Each of a gripper's two arms is an open frame with four long members, one at each corner. This is that member.

Distances run outward from the gripper beam's face, to which its root is welded.
- Cross frames hold it in round corner notches of 9.1 radius. The last frame stands from 844 to 848.
- The four members stand 132 x 42 apart, centre to centre.
- A clamp pushes the arm sideways with up to 1,900 N at 425. Without help from other ties, each member carries 9.6 kN along its length, and 27 N m of bending in the 112 mm before the first frame.
- Whey, foam and rinsing water; no place where water can stand. Neighbours close off both ends.
- 1,600 a year.

The notches call for a round member of 18. A solid bar would carry the load but weighs 1.7 kg, against 0.95 kg for a tube with a 3 mm wall, and every gram here hangs on the robot's wrist.

The tube has 141 mm² and a section modulus of 460 mm³. Pull and bending add up to 9,600 / 141 + 27,000 / 460 = 127 MPa, against a yield of 205 for 304 stainless. The 3 mm wall also takes TIG welds at frames and beam without burning through.

Its length is 850, so 2 mm stands beyond the last frame for the weld. There are no holes or flats. The tube is sawn square from stock, and the round surface lets water run off.

The model, in build123d:

```python
"""Arm chord."""

from build123d import *

SIDE_L = 850
CHORD_D = 18
CHORD_WALL = 3
HANGING = (Align.CENTER, Align.CENTER, Align.MAX)


def facing(way, x=0, y=0, z=0):
    normal = Vector(*(way[1] == axis for axis in "xyz")) * (1 if way[0] == "+" else -1)
    return Plane((x, y, z), (0, 1, 0) if way[1] == "x" else (1, 0, 0), normal)


def rod(face, d, depth, mode=Mode.ADD):
    with Locations(face):
        Cylinder(d / 2, depth, align=HANGING, mode=mode)


with BuildPart() as part:
    rod(facing("-z"), CHORD_D, SIDE_L)
    rod(facing("-z"), CHORD_D - 2 * CHORD_WALL, SIDE_L, Mode.SUBTRACT)

result = part.part
```
